- Job: close the top of a ball transfer unit, keeping in a load ball and the loose 3.175 mm balls round it. It carries no goods.
- Datum: the step in the housing on which this part stands; heights upward.
- Housing: bore 40 mm, 7.5 mm deep to the step. The step runs inward to 37.6 mm diameter, with a 0.5 mm corner radius at the bore.
- Load ball: 30.16 mm, centre 0.58 mm below the datum, turning freely about every axis. Its top 4 mm must stand clear of this part.
- Retainer: a springy ring of 1.6 mm round wire, seated at 20 mm centre radius, 4.0 mm up, in a housing groove from 3.05 to 4.90 mm. It travels down the bore stowed inside this part. End play about 0.2 mm.
- Load: 500 N outward from the ball.
- Surroundings: splashed water, 100 °C, grit over 1 mm to be kept out; goods may slide across the top.
- Quantity: 50,000 a year.

With only 500 N to hold and no rolling load, free-cutting steel is strong enough unhardened. It turns quickly from bar and is zinc plated against splashes.

The opening is 24.2 mm, so the ball touches the lip after rising 0.38 mm. From a gap of about 0.23 mm at the lip, the inside widens to 0.53 mm at the underside. That keeps coarse grit out, and one boring bar can reach it all from below. The lip ends in a 0.2 mm land.

The outside is 39.8 mm, for 0.2 mm of play in the bore, and a 0.4 mm chamfer clears the corner radius when the part sits centred. The ring groove is 1.7 mm deep, so the 1.6 mm wire stows completely, and 3.1 mm of wall remains behind it. It starts 3.1 mm up, for 0.2 mm of end play. At 9 mm high, the part leaves 5.5 mm of ball showing, and its top slopes to lead goods up.

The part in FreeCAD (millimetres):

```python
"""Cap."""

import math

import FreeCAD as App
import Part
from FreeCAD import Vector

HEIGHT = 36.5
WORKING_HEIGHT = 13.3  # from the deck to the top of the ball
FLANGE_H = 6.3
BORE_D = 40
SEAT_Z = 22  # step that the cap stands on
FLANGE_Z = HEIGHT - WORKING_HEIGHT
RIM_Z = FLANGE_Z + FLANGE_H
CAP_D = BORE_D - 0.2
CAP_H = 9  # reaches down to the step
CROWN_D = 30
OPENING_D = 24.2
LIP_H = 0.2
POCKET_D = 31.2  # the gap round the ball widens inward from the lip
POCKET_R = 15
CAP_CHAMFER = 0.4
WIRE_D = 1.6
RING_Z = 26
GROOVE_W = 1.85
CAP_GROOVE_D = 36.4
CAP_LIFT = 0.2  # the grooves are staggered, and leave the wire just this to snap in
CAP_GROOVE_Z = RING_Z - (WIRE_D + CAP_LIFT) / 2 - SEAT_Z


mouth, lip = Vector(POCKET_D / 2, 0, 0), Vector(OPENING_D / 2, 0, CAP_H - LIP_H)
outline = Part.makePolygon([
    mouth,
    Vector(CAP_D / 2 - CAP_CHAMFER, 0, 0),
    Vector(CAP_D / 2, 0, CAP_CHAMFER),
    Vector(CAP_D / 2, 0, RIM_Z - SEAT_Z),
    Vector(CROWN_D / 2, 0, CAP_H),
    Vector(OPENING_D / 2, 0, CAP_H),
    lip,
])
# The pocket wall bulges away from the axis
chord = mouth - lip
sagitta = POCKET_R - math.sqrt(POCKET_R**2 - (chord.Length / 2) ** 2)
outward = Vector(-chord.z, 0, chord.x).normalize()
middle = (lip + mouth) * 0.5 + outward * sagitta
pocket = Part.Arc(lip, middle, mouth).toShape()
wall = Part.Face(Part.Wire(outline.Edges + [pocket]))
cap = wall.revolve(Vector(0, 0, 0), Vector(0, 0, 1), 360)

# Groove that takes the whole wire while the cap goes in
groove_base = Vector(0, 0, CAP_GROOVE_Z)
groove = Part.makeCylinder(BORE_D / 2, GROOVE_W, groove_base).cut(
    Part.makeCylinder(CAP_GROOVE_D / 2, GROOVE_W, groove_base)
)
cap = cap.cut(groove)

result = cap
Part.show(result)
```
